Pulled back 3 mm by a moulded tab behind the head of a cable plug, this part must sink a latch by 1.0 mm and then stop, with up to 12.5 N on the tab and 5.4 N down on each side of the latch. From the stop shoulder (x) and the plug's back (z), the latch's two ramps start at x 0.9, z 6.3 and fall forward at 20°, within y ±4.2 and outside ±3.2. The shells leave grooves from y 3.2 to 4.0 on each side, z 5.45 to 7.7; two 2 mm return springs, 7.6 long, lie at y ±3.7, z 2.5 ahead of walls at x 4.8 that reach z 4.7. Below the springs, slots from y 3.3 to 4.1 on each side run from x 9.1 to 14.8 and down to z 0.9. The head ends at x −10, and behind it runs a boot about z 3.8, 7.4 thick to x −15 and 8.2 from x −18.5. Make 100,000 a year for 0 to 70 °C.

Two arms must pass through narrow grooves and join over the boot, which suits a bent strip. I stamp it from 0.4 mm stainless spring steel 301 and bend it to a 1.6 inside radius, four thicknesses.

Each arm is 2.1 deep in its groove and thins to 1.13 just behind the cam, where 12.5 N gives 12.5 / (2 x 0.45 mm²) = 14 MPa of tension. Bending adds more: if each arm's 6.25 N were all held at the return spring, 4.6 below the neck's middle, it would be 6.25 x 4.6 / (0.4 x 1.13² / 6) = 338 MPa. Half-hard 301 yields at about 760 MPa, so the arm holds. It has 0.05 above it, and the cover's roof takes the cam's reaction.

The cams are cut in the flat at 20° and stand 0.2 off the ramps. They sink the latch 2.8 x tan 20° = 1.02 mm. A step at x 7.8 meets the wall at x 4.8 after 3 mm, and a lug at x 12.4 bears on each return spring.

Toward the bridge the arms' lower edge rises by 1.2. Left level, it would touch the boot at full stroke, where the boot is 3.64 to each side and the arms are at 3.5.

CAD program (FreeCAD, mm):

```python
"""Release slider."""

from math import radians, sqrt, tan
import FreeCAD as App
import Part
from FreeCAD import Vector

HEIGHT = 8.55
SPLIT = HEIGHT - 2.25  # the height at which the shells part
PLAY = 0.1
RUN = 0.15
GUIDE = 0.05
FLOOR = 0.9
DECK = 4.7
ROOF = 7.7
LEG_X = 2.3
LEG_L = 3.4
LEG_REAR = LEG_X - LEG_L / 2
SPRING_D = 2
STROKE, IDLE, CAM_ANGLE, RAMP_X, CAM_FOOT = 3, 0.2, 20, 0.9, DECK + PLAY  # the cam is flat enough to draw a loaded tooth
CAM_SLOPE = tan(radians(CAM_ANGLE))
CAM_END = RAMP_X + IDLE + (SPLIT - CAM_FOOT) / CAM_SLOPE
BRIDGE_REAR, BRIDGE_FRONT = -15, -12
STRIP_T, STRIP_R, ARM_Y, ARM_LOW, ARM_TOP = 0.4, 1.6, 3.9, 5.55, ROOF - GUIDE
RETURN_X = 4.8
RETURN_Z = 2.5
RETURN_L = 7.6
PUSH_X = RETURN_X + RETURN_L
STOP_X, ARM_TIP, OVER_SPRING = RETURN_X + STROKE, PUSH_X + 1, RETURN_Z + SPRING_D / 2 + RUN
ARM = [(BRIDGE_REAR, ARM_TOP), (BRIDGE_REAR, ARM_TOP - 0.9), (BRIDGE_FRONT, ARM_LOW), (LEG_REAR - 0.9, ARM_LOW),
       (RAMP_X - 0.4, SPLIT + (IDLE + 0.4) * CAM_SLOPE), (CAM_END, CAM_FOOT), (STOP_X, CAM_FOOT), (STOP_X, OVER_SPRING),
       (PUSH_X, OVER_SPRING), (PUSH_X, FLOOR + 0.6), (PUSH_X + 0.4, FLOOR + 0.3), (ARM_TIP, FLOOR + 0.3), (ARM_TIP, CAM_FOOT + 0.5), (CAM_END, ARM_TOP)]


def half_slot(half_w, r, length):
    """Upper half of a slot-shaped bar that runs forward from the rear of the bridge."""
    y = half_w - r
    d = r * sqrt(0.5)

    def point(py, pz):
        return Vector(BRIDGE_REAR, py, ARM_TOP + pz)

    wire = Part.Wire([
        Part.LineSegment(point(-half_w, 0), point(half_w, 0)).toShape(),
        Part.Arc(point(half_w, 0), point(y + d, d), point(y, r)).toShape(),
        Part.LineSegment(point(y, r), point(-y, r)).toShape(),
        Part.Arc(point(-y, r), point(-y - d, d), point(-half_w, 0)).toShape(),
    ])
    return Part.Face(wire).extrude(Vector(length, 0, 0))


# every corner is rounded but the top rear one, where the bridge stands
outline = Part.makePolygon([Vector(x, ARM_Y, z) for x, z in ARM + ARM[:1]])
arm = Part.Face(outline).extrude(Vector(0, -STRIP_T, 0))
top_rear = Vector(BRIDGE_REAR, ARM_Y - STRIP_T / 2, ARM_TOP)
corners = [
    e for e in arm.Edges
    if abs(e.CenterOfMass.y - top_rear.y) < 1e-6
    and e.CenterOfMass.distanceToPoint(top_rear) > 1e-6
]
arm = arm.makeFillet(STRIP_T / 2, corners)
other_arm = arm.mirror(Vector(0, 0, 0), Vector(0, 1, 0))

# the bridge is the upper half of a slot-shaped ring
bridge_l = BRIDGE_FRONT - BRIDGE_REAR
inner = half_slot(ARM_Y - STRIP_T, STRIP_R, bridge_l)
bridge = half_slot(ARM_Y, STRIP_R + STRIP_T, bridge_l).cut(inner)

result = bridge.multiFuse([arm, other_arm]).removeSplitter()
Part.show(result)
```
